One fitter hangs a 126 mm wide lamp from two ceiling supports that are already up, then tightens it from the side; 10,000 supports are needed a year, for wet plant rooms. The lamp offers each support one M6 bolt on its centre line, projecting 13.5 mm from a flat rail 16.5 mm wide, with a flanged lock nut 14.2 mm across and 9.1 mm high already on it. Each support is held by M6 anchors, carries up to 105 N straight down at the bolt without yielding, must stay hidden within 120 mm across the lamp, and may hold the rail's face no more than 30 mm from the ceiling.

The nut has to pass through the support and then be caught by it, so the back has a keyhole: a 15.5 mm eye, and a 6.6 mm slot that brings the bolt 12 mm across to the centre.

Strip bent into a hat shape gives room for the nut and for a spanner from the open sides. At 17 mm high it leaves 3.5 mm between bolt end and ceiling. The feet span 110 mm, with 9 × 7 mm slots at ±47 mm that forgive anchors drilled slightly off.

Stainless 304, 30 × 2 mm, needs no paint and comes off a progressive die, with 2 mm inside bends. Beside the eye, 52.5 N × 38.5 mm / 10 mm³ gives 202 MPa if the feet slide and the anchors sit at the slots' outer ends, just under the yield of about 205 MPa. That margin is too thin to trust without a load test.

CAD program (CadQuery, mm):

```python
"""Bracket, drawn upside down: the ceiling is at z = 0, and +Z points down to the lamp."""

from math import radians, tan
import cadquery as cq

BRACKET_WIDTH, BRACKET_SPAN, STRIP = 30, 110, 2
LEG_ANGLE, HEEL_Y, BEND_RADIUS, FOOT_CORNER = 65, 38.5, 2, 1
ANCHOR_Y, ANCHOR_SLOT = 47, (9, 7)  # for M6 anchors
BRACKET_HEIGHT = 17
EYE_D, EYE_Y = 15.5, 12  # the keyhole passes the lock nut's flange
KNEE_Y = HEEL_Y - (BRACKET_HEIGHT - STRIP) / tan(radians(LEG_ANGLE))
M6_CLEAR = 6.6


def both_sides(half):
    """The places of one side, then their mirror images, in order round the section."""
    return [*half, *((-y, h) for y, h in reversed(half))]


def at_bend(edge):
    """Whether an edge lies inboard of the feet's ends."""
    return abs(edge.Center().y) < ANCHOR_Y


back = STRIP * tan(radians(LEG_ANGLE / 2))
inner, outer = BEND_RADIUS, BEND_RADIUS + STRIP
upper = [(BRACKET_SPAN / 2, STRIP), (HEEL_Y, STRIP), (KNEE_Y, BRACKET_HEIGHT)]
lower = [(BRACKET_SPAN / 2, 0), (HEEL_Y - back, 0), (KNEE_Y - back, BRACKET_HEIGHT - STRIP)]
bracket = (
    cq.Workplane("YZ")
    .polyline([*both_sides(upper), *reversed(both_sides(lower))])
    .close()
    .extrude(BRACKET_WIDTH / 2, both=True)
)
bracket = bracket.edges("|X and (not (>Z or <Z))").filter(at_bend).fillet(inner)
bracket = bracket.edges("|X and (>Z or <Z)").filter(at_bend).fillet(outer)
bracket = bracket.edges("|Z").fillet(FOOT_CORNER)

bracket = (
    bracket.copyWorkplane(cq.Workplane("XY"))
    .rarray(1, 2 * ANCHOR_Y, 1, 2)
    .slot2D(*ANCHOR_SLOT, angle=90)
    .cutThruAll()
    # The brackets go up first; the lamp's slackened nuts pass the eyes, and a push across hangs it in the slots
    .pushPoints([(0, EYE_Y / 2)])
    .slot2D(EYE_Y + M6_CLEAR, M6_CLEAR, angle=90)
    .cutThruAll()
    .pushPoints([(0, EYE_Y)])
    .circle(EYE_D / 2)
    .cutThruAll()
)

result = bracket
```
